Rope drum of a spring balancer. Datum: spindle axis; y rearward, in mm; angles from the right, seen from the front.

- Bushes: Ø19×10, pressed in, at y45.4–55.4 and y92–102.
- Rope: 4 mm, leaves downward on the right at R45, y96. 1.5 m works; at least one turn stays on. It ends in a Ø8×8 stop, backed by an M10×8 plug, and is changed from outside.
- Spring: 0.83 N m per turn, preloaded 4.5 to 8.2 turns for 88 to 147 N. The pull may change by 15%.
- Spring cartridge: flange R84 at y35, M5 screws at R79, 45/135/225/315°. Its back reaches y46 within R70 (R75.5 at 270°), open inside Ø31.5; rivet heads at R77, 60/120/240/300°, stand 2 proud, and a Ø6 pin end at R66.4, 270°, reaches y47.4. Torque 10.1 N m.
- Lock pin: Ø9.8 at R30, enters from behind to y97.5.
- Housing: inside R87.5 at y55, narrowing to R44.5 at y104.5.
- 20,000 yearly, indoors.

A spring pulls harder as it winds, so the rope's radius must grow with it. From 45 mm it grows 8 mm a turn. That is exactly level at 45 / 8 = 5.6 turns of preload, inside the range of 4.5 to 8.2. At the far end, 8.2 turns, the pull falls from 152 to 132 N, which is 13% of the load.

The working 1.5 m takes 3.93 turns. The groove climbs for four turns and runs on for one and a half at 77 mm, where the rope stays.

I die cast it in A380. The groove's flanks open by 15°, and the cone is hollow with three ribs to the hub. The front flange is recessed for the cartridge's back.

The rope ends in a lug with a side slot: the rope is laid in, its stop drawn up to the seat, and the plug screwed in behind. Six holes in the rear wall give the lock pin a place every 60°.

CAD program (FreeCAD, mm):

```python
"""Drum."""

import FreeCAD as App
import Part
from FreeCAD import Vector
from math import cos, radians, sin, tan


def slope(angle):
    return tan(radians(angle))


def polar(r, angle):
    return Vector(r * cos(radians(angle)), r * sin(radians(angle)), 0)


CAST_R = 0.8
LEAD_IN = 0.5
M5 = 5
M5_CORE = 4.2
LOCK_Z = 30
GROOVE_R = 2.2
GROOVE_FLANK = 15
EXIT_R, EXIT_Y = 45, 96
CONE_TURNS, GROOVE_PITCH, GROOVE_GROWTH, LIP = 4, 9, 8, 3.4
GROOVE_TURNS, DEAD_LIP, ANCHOR_Y = 5.5, 1.2, 47.5
ANCHOR_R = EXIT_R + CONE_TURNS * GROOVE_GROWTH
GROOVE_WAY = [(0, EXIT_Y), (CONE_TURNS, EXIT_Y - CONE_TURNS * GROOVE_PITCH), (GROOVE_TURNS - 1, 57), (GROOVE_TURNS - 1 / 8, 50.5),
              (GROOVE_TURNS - 1 / 24, ANCHOR_Y + 0.2), (GROOVE_TURNS, ANCHOR_Y)]
DRUM_R, DRUM_Y, FLANGE_Y = 84, 35, 45
DRUM_BACK_Y, DRUM_END_T, DRUM_WALL, DRUM_BORE_R, DRUM_RECESS_Y, HUB_D, HUB_Y = 102, 3.5, 6, 70.3, 46.6, 25, 45.4
DRUM_RIB_Y, DRUM_RIB_ANGLES, LOCK_HOLES, LOCK_HOLE_D = 48, (0, 120, 240), 6, 10.5
ANCHOR_LUG_R = 7
ANCHOR_DEPTH = 16
ANCHOR_PAD = (-38, 55)
PLUG_D = 10
PLUG_CORE = 8.5
PLUG_THREAD_L = 10.5
CASE_BOLT_R, CASE_BOLT_ANGLES, CASE_BOLT_L = 79, (45, 135, 225, 315), 10
BUSH_D = 19
X, Y, Z = Vector(1, 0, 0), Vector(0, 1, 0), Vector(0, 0, 1)


def turned(shape, angle):
    """A copy turned about the drum's axis."""
    return shape.rotated(Vector(), Y, angle)


def rounded(corners):
    """A polygon from (x, y) or (x, y, corner radius); the first corner is sharp."""
    points = [Vector(c[0], c[1], 0) for c in corners]
    edges, last = [], points[0]
    for i in range(1, len(corners)):
        p = points[i]
        if len(corners[i]) == 3:
            r = corners[i][2]
            back = (points[i - 1] - p).normalize()
            ahead = (points[(i + 1) % len(points)] - p).normalize()
            half = back.getAngle(ahead) / 2
            start, end = p + back * (r / tan(half)), p + ahead * (r / tan(half))
            middle = p + (back + ahead).normalize() * (r / sin(half) - r)
            edges.append(Part.LineSegment(last, start).toShape())
            edges.append(Part.Arc(start, middle, end).toShape())
            last = end
        else:
            edges.append(Part.LineSegment(last, p).toShape())
            last = p
    edges.append(Part.LineSegment(last, points[0]).toShape())
    return Part.Face(Part.Wire(edges))


def revolved(corners, axis=Z):
    """A round body from its section, as (radius, place along the axis)."""
    face = rounded(corners)
    if axis == Z:
        face = face.rotated(Vector(), X, 90)
    return face.revolve(Vector(), axis, 360)


def prism(corners, length):
    """A polygon of (y, z) points, drawn out along x."""
    points = [Vector(0, y, z) for y, z in corners]
    return Part.Face(Part.makePolygon(points + points[:1])).extrude(Vector(length, 0, 0))


def peg(d, y0, y1, x=0, z=0, taper=0):
    """A round peg from depth y0 to y1 that narrows by its draft."""
    body = revolved([(0, y0), (d / 2, y0), (d / 2 - abs(y1 - y0) * slope(taper), y1), (0, y1)], Y)
    return body.translated(Vector(x, 0, z))


def drilled(at, way, d, depth):
    """The room that a twist drill leaves."""
    body = revolved([(0, 0), (d / 2, 0), (d / 2, depth), (0, depth + 0.3 * d)])
    return body.transformed(App.Placement(at, App.Rotation(Z, way)).toMatrix())


def rope_radius(y):
    return EXIT_R + (EXIT_Y - y) * GROOVE_GROWTH / GROOVE_PITCH


def cone_depth(r):
    return EXIT_Y - (r - EXIT_R) * GROOVE_PITCH / GROOVE_GROWTH


def on_groove(section, turns):
    """A section in the plane through the axis, so many turns along the groove from where the rope leaves."""
    (t0, y0), (t1, y1) = next(pair for pair in zip(GROOVE_WAY, GROOVE_WAY[1:]) if turns <= pair[1][0])
    r, y = min(EXIT_R + turns * GROOVE_GROWTH, ANCHOR_R), y0 + (y1 - y0) * (turns - t0) / (t1 - t0)
    return turned(section.translated(Vector(r, y, 0)), -360 * turns)


def along_groove(section):
    """The section carried along the spiral, half a turn at a time."""
    return [Part.makeLoft([on_groove(section, half / 2 + k / 24) for k in range(13)], True, False, False, 8)
            for half in range(round(2 * GROOVE_TURNS))]


def groove_section(r):
    """A round floor between two flanks; the edge of the low rear lip is broken."""
    foot = polar(r, 90 + GROOVE_FLANK)
    top, lip = foot + polar(9, GROOVE_FLANK), foot + polar(1.3, GROOVE_FLANK)
    low_foot, low_top = Vector(foot.x, -foot.y, 0), Vector(top.x, -top.y, 0)
    floor = Part.Arc(foot, Vector(-r, 0, 0), low_foot).toShape()
    points = [low_foot, low_top, top, lip + polar(1.5, 60), lip, foot]
    return Part.Wire([floor] + [Part.LineSegment(a, b).toShape() for a, b in zip(points, points[1:])])


def drum_room():
    """The hollow of the drum, round its hub, ribs and bosses."""
    end_y, rim_r = DRUM_BACK_Y - DRUM_END_T, DRUM_R - 4
    room = turned(revolved([(0, DRUM_Y), (DRUM_BORE_R + 0.4, DRUM_Y), (DRUM_BORE_R, cone_depth(DRUM_BORE_R + DRUM_WALL)),
                            (rope_radius(end_y) - DRUM_WALL, end_y, 2), (HUB_D / 2 + (end_y - HUB_Y) * slope(1), end_y, 2),
                            (HUB_D / 2, HUB_Y), (0, HUB_Y)], Y), 20)
    rib = prism([(DRUM_RIB_Y, -1), (end_y, -2), (end_y, 2), (DRUM_RIB_Y, 1)], DRUM_R)
    for angle in DRUM_RIB_ANGLES:
        room = room.cut(turned(rib, -angle))
    flanks = [f for f in room.Faces if isinstance(f.Surface, Part.Plane) and abs(f.normalAt(0, 0).y) < 0.1]
    room = room.makeFillet(CAST_R, [e for f in flanks for e in f.Edges if e.CenterOfMass.y > DRUM_RIB_Y + 0.1])
    # The flange's recess takes the cartridge's bulge at 270° and its rivet heads; it is shallower over the anchor
    recess = revolved([(DRUM_BORE_R - 2, DRUM_Y), (rim_r + 0.3, DRUM_Y), (rim_r, DRUM_RECESS_Y, 4), (DRUM_BORE_R - 2, DRUM_RECESS_Y)], Y)
    low, high = ANCHOR_PAD
    pad_y = ANCHOR_Y - ANCHOR_LUG_R - 0.5
    outlines = []
    for depth in (0, 10):
        y, grow = pad_y + depth, depth * slope(2)
        outlines.append(Part.makePolygon([Vector(-DRUM_R - grow, y, low - grow), Vector(grow, y, low - grow), Vector(grow, y, high + grow),
                                          Vector(-DRUM_R - grow, y, high + grow), Vector(-DRUM_R - grow, y, low - grow)]))
    recess = recess.cut(Part.makeLoft(outlines, True, True))
    for angle in CASE_BOLT_ANGLES:
        recess = recess.cut(turned(peg(2 * M5, DRUM_Y, DRUM_RECESS_Y, x=CASE_BOLT_R, taper=-2), -angle))
    return room.fuse(recess).removeSplitter()


def drum_outside():
    """The grooved cone; its axis is y."""
    land_r, anchor = ANCHOR_R + DEAD_LIP, Vector(-ANCHOR_R, ANCHOR_Y, 0)
    drum = turned(revolved([(0, DRUM_Y), (DRUM_R, DRUM_Y), (DRUM_R, FLANGE_Y), (land_r, FLANGE_Y + DRUM_R - land_r), (land_r, cone_depth(land_r - LIP)),
                            (rope_radius(DRUM_BACK_Y) + LIP, DRUM_BACK_Y), (0, DRUM_BACK_Y)], Y), 50)
    lug = revolved([(0, 5), (ANCHOR_LUG_R - 0.3, 5), (ANCHOR_LUG_R - 0.1, 0), (ANCHOR_LUG_R - 0.4, -ANCHOR_DEPTH), (0, -ANCHOR_DEPTH)])
    drum = drum.fuse(lug.translated(anchor))
    groove = groove_section(GROOVE_R)
    for half_turn in along_groove(groove):
        drum = drum.cut(half_turn)
    way_out = on_groove(groove_section(GROOVE_R + 0.7), 0).translated(Vector(0, 0, -35))
    drum = drum.cut(Part.makeLoft([on_groove(groove, 0), way_out], True))
    # The groove ends in a lug: the rope is laid in through a side slot, its stop is drawn up to the seat, and a plug follows
    seat = revolved([(0, 0), (PLUG_CORE / 2 - 0.7, 0), (PLUG_CORE / 2 - 0.3, -ANCHOR_DEPTH), (PLUG_D / 2 + 0.3, -ANCHOR_DEPTH),
                     (PLUG_D / 2 + 1, -45), (0, -45)])
    drum = drum.cut(seat.translated(anchor))
    slot = prism([(-GROOVE_R, 0), (-GROOVE_R - 0.8, -45), (GROOVE_R + 0.8, -45), (GROOVE_R, 0)], -10)
    return drum.cut(slot.translated(anchor))


def drum_cores():
    """The cored bore with a lead-in for each bush, and the holes for the lock pin."""
    r, mouth_r, cone = BUSH_D / 2 - 0.25, BUSH_D / 2 + LEAD_IN, LEAD_IN + 0.25
    bore = revolved([(0, HUB_Y), (mouth_r, HUB_Y), (r, HUB_Y + cone), (r - 0.5, (HUB_Y + DRUM_BACK_Y) / 2), (r, DRUM_BACK_Y - cone), (mouth_r, DRUM_BACK_Y),
                     (0, DRUM_BACK_Y)], Y)
    hole = peg(LOCK_HOLE_D + 0.4, DRUM_BACK_Y, DRUM_BACK_Y - DRUM_END_T, z=LOCK_Z, taper=3)
    return bore, [turned(hole, 360 * k / LOCK_HOLES) for k in range(LOCK_HOLES)]


drum = drum_outside()
bore, lock_holes = drum_cores()
for hollow in (drum_room(), bore, *lock_holes):
    drum = drum.cut(hollow)
drum = drum.cut(peg(BUSH_D, HUB_Y, DRUM_BACK_Y))
for angle in CASE_BOLT_ANGLES:
    drum = drum.cut(turned(drilled(Vector(CASE_BOLT_R, DRUM_Y, 0), Y, M5_CORE, CASE_BOLT_L), -angle))
    drum = drum.cut(turned(peg(M5, DRUM_Y, DRUM_Y + CASE_BOLT_L - 1.5, x=CASE_BOLT_R), -angle))
plug_mouth = Vector(-ANCHOR_R, ANCHOR_Y, -ANCHOR_DEPTH)
drum = drum.cut(drilled(plug_mouth, Z, PLUG_CORE, ANCHOR_DEPTH))
drum = drum.cut(Part.makeCylinder(PLUG_D / 2, PLUG_THREAD_L, plug_mouth))

result = drum
Part.show(result)
```
